Two guide rollers keep the ram of a riveting spindle from turning, and each needs a pin to hold it. The pin goes into a steel sleeve, tapped M8 through a 12 mm wall from a flat face. On that face stand a spacer bushing, 8 mm bore, 12 mm outside and 6.5 mm long, and then the roller's inner ring, 8 mm bore, 12.5 mm outside and 11 mm wide. A round cover, 85.1 mm inside, passes 20.5 mm from the face. The roller pushes sideways with 0.9 kN, 12 mm from the face, and the push reverses on the return stroke. Fitters must be able to renew a roller. That makes 800 pins a year.

Only 3 mm remain between the roller and the cover, so a standard screw head does not fit. The pin has its own head, 11 mm across and 2.5 mm high, which clears the round cover by 0.2 mm at its rim. A 4 mm hexagon socket goes down into the shank, with a deeper drilled hole under it for the broach's chips.

The shank is ground to 7.98 mm for the 8 mm bores. Tightening the pin presses ring and bushing on the sleeve, and the stack then takes most of the bending. If it ever came loose, the 6.2 mm undercut at the face would see 0.9 kN × 12 mm, or about 460 MPa. As the push reverses, a loose pin would in time break there by fatigue, whatever its steel. So it must be tightened to 12 N m. That gives about 9 kN, where 5 kN keeps the bushing from gaping on the face, and its friction of 1.1 kN holds the push of 0.9 kN.

To bear this, and a short run loose, the pin is 42CrMo4, tempered to the strength of a 10.9 screw. It is turned with 9 mm of M8 thread. At that torque it needs no adhesive, so it can be undone.

The part in CadQuery (millimetres):

```python
"""Roller pin. The thread's end lies on z = 0 and the head is up; the sleeve's flat face comes at z = 10.
ROLLER_Y and SLEEVE_FLAT_Y are counted from the ram's axis."""

import math
import cadquery as cq

ROLLER = (8, 24, 11, 12.5)
ROLLER_Y = 28.5
SLEEVE_FLAT_Y = 22
PIN_HEAD_D = 11
PIN_HEAD_T = 2.5
PIN_THREAD_L = 10
PIN_KEY = 4

BUSHING_L = ROLLER_Y - SLEEVE_FLAT_Y
PIN_L = BUSHING_L + ROLLER[2] + PIN_THREAD_L
PIN_TOP = PIN_L + PIN_HEAD_T
PIN_SOCKET_DEPTH = 4

thread_r = ROLLER[0] / 2
neck_r = (ROLLER[0] - 1.8) / 2
shank_r = (ROLLER[0] - 0.02) / 2
head_r = PIN_HEAD_D / 2
bore_r = PIN_KEY / 2

# Half section (radius, height): up the outside, then down the bore
ROLLER_PIN = [
    (0, 0),
    (thread_r - 0.8, 0),
    (thread_r, 0.8),
    (thread_r, PIN_THREAD_L - 1),
    (neck_r, PIN_THREAD_L - 1),
    (neck_r, PIN_THREAD_L + 1.5),
    (shank_r - 0.3, PIN_THREAD_L + 1.5),
    (shank_r, PIN_THREAD_L + 1.8),
    (shank_r, PIN_L),
    (head_r, PIN_L),
    (head_r, PIN_TOP - 0.3),
    (head_r - 0.3, PIN_TOP),
    (bore_r + 0.4, PIN_TOP),
    (bore_r, PIN_TOP - 0.4),
    (bore_r, PIN_L - 4.5),
    (0, PIN_L - 4.5),
]

socket = (
    cq.Workplane("XY", origin=(0, 0, PIN_TOP))
    .polygon(6, PIN_KEY / math.cos(math.pi / 6))
    .extrude(-PIN_SOCKET_DEPTH)
)

pin = (
    cq.Workplane("XZ")
    .polyline(ROLLER_PIN)
    .close()
    .revolve(360, (0, 0, 0), (0, 1, 0))
    .cut(socket)
)

result = pin
```
